- Shows an inductive sensor whether a brake's armature has moved.
- Datum: the flat on the armature's rim, height 0, and the armature's front face, distances to the rear.
- Armature: 6 mm thick, with two M3 threads 3 mm behind the datum, 6 mm apart. A magnet touches its rear face. Behind the flat, the magnet's rim is cut back to 0.5 mm below it for 2 mm to the rear, and nothing may stick out further than that.
- Sensor: 4 mm across, 20 mm above the flat, looking forward. Its face is 2.75 mm in front of the datum. It needs a target 0.73 mm away when braked and 0.48 mm when released. Two nuts set it along its axis on each unit, to switch at mid-stroke.
- The way up is a window 15 mm wide, from 6.5 mm in front of the datum to 8 mm behind it.
- Stroke 0.25 mm, 20 times a minute.
- 1,500 a year.

The sensor looks forward, so its target has to stand in front of it and come back toward it as the armature is pulled. An angle does this in one bend: a foot on the flat, and an upright whose rear face is the target.

I cut and bend it from DC01 steel sheet, 1.52 mm thick, because an inductive sensor sees steel at its full range. It is 12 mm wide, which leaves 1.5 mm each side in the window and covers the 4 mm sensor amply. The upright is 24 mm high, 2 mm above the sensor's edge. The foot is 11 mm long and ends flush with the armature's rear face. Two 3.4 mm holes take the screws, and the inner bend radius stays clear of their heads. The holes leave the flag 0.2 mm of play either way. At the rear, the cut in the magnet's rim has room for it. At the target it is more than the 0.125 mm from mid-stroke to either end, so the sensor is set with its nuts after the flag is screwed down.

The part in CadQuery (millimetres):

```python
"""Switching flag. Stands on the armature's rim; its upright is the sensor's flat target.

x = 0 is the upright's front face, 5 mm in front of the armature's front face, and x points to the rear; z = 0 is the flat.
"""

import cadquery as cq

CLEAR = {3: 3.4, 4: 4.5, 5: 5.5}  # clearance holes
SHEET_T = SHEET_R = 1.52  # 16 gauge, and its bend radius
FLANGE_T = 15
PILOT_H = 5
FRICTION_X = FLANGE_T + PILOT_H
LINING_T = 2
WEB_T = 3
ROTOR_T = WEB_T + 2 * LINING_T
ARMATURE_X = FRICTION_X + ROTOR_T
ARMATURE_T = 6
FLAG_X, FLAG_W, FLAG_L, FLAG_H, FLAG_CORNER = 22, 12, 11, 24, 1
FLAG_HOLES = [(ARMATURE_X + ARMATURE_T / 2 - FLAG_X, y) for y in (-3, 3)]
width = FLAG_W
length = FLAG_L
height = FLAG_H
corner = FLAG_CORNER
holes = FLAG_HOLES

t = SHEET_T
angle = (
    cq.Workplane("XZ")
    .polyline([(0, 0), (length, 0), (length, t), (t, t), (t, height), (0, height)])
    .close()
    .extrude(width / 2, both=True)
    .edges("|Y")
    .edges(cq.selectors.NearestToPointSelector((t, 0, t)))
    .fillet(SHEET_R)
    .edges("|Y")
    .edges(cq.selectors.NearestToPointSelector((0, 0, 0)))
    .fillet(SHEET_R + t)
    .edges("|X")
    .edges(">Z")
    .chamfer(corner)
)
angle = angle.cut(
    cq.Workplane("XY").pushPoints(holes).circle(CLEAR[3] / 2).extrude(t)
)

result = angle
```
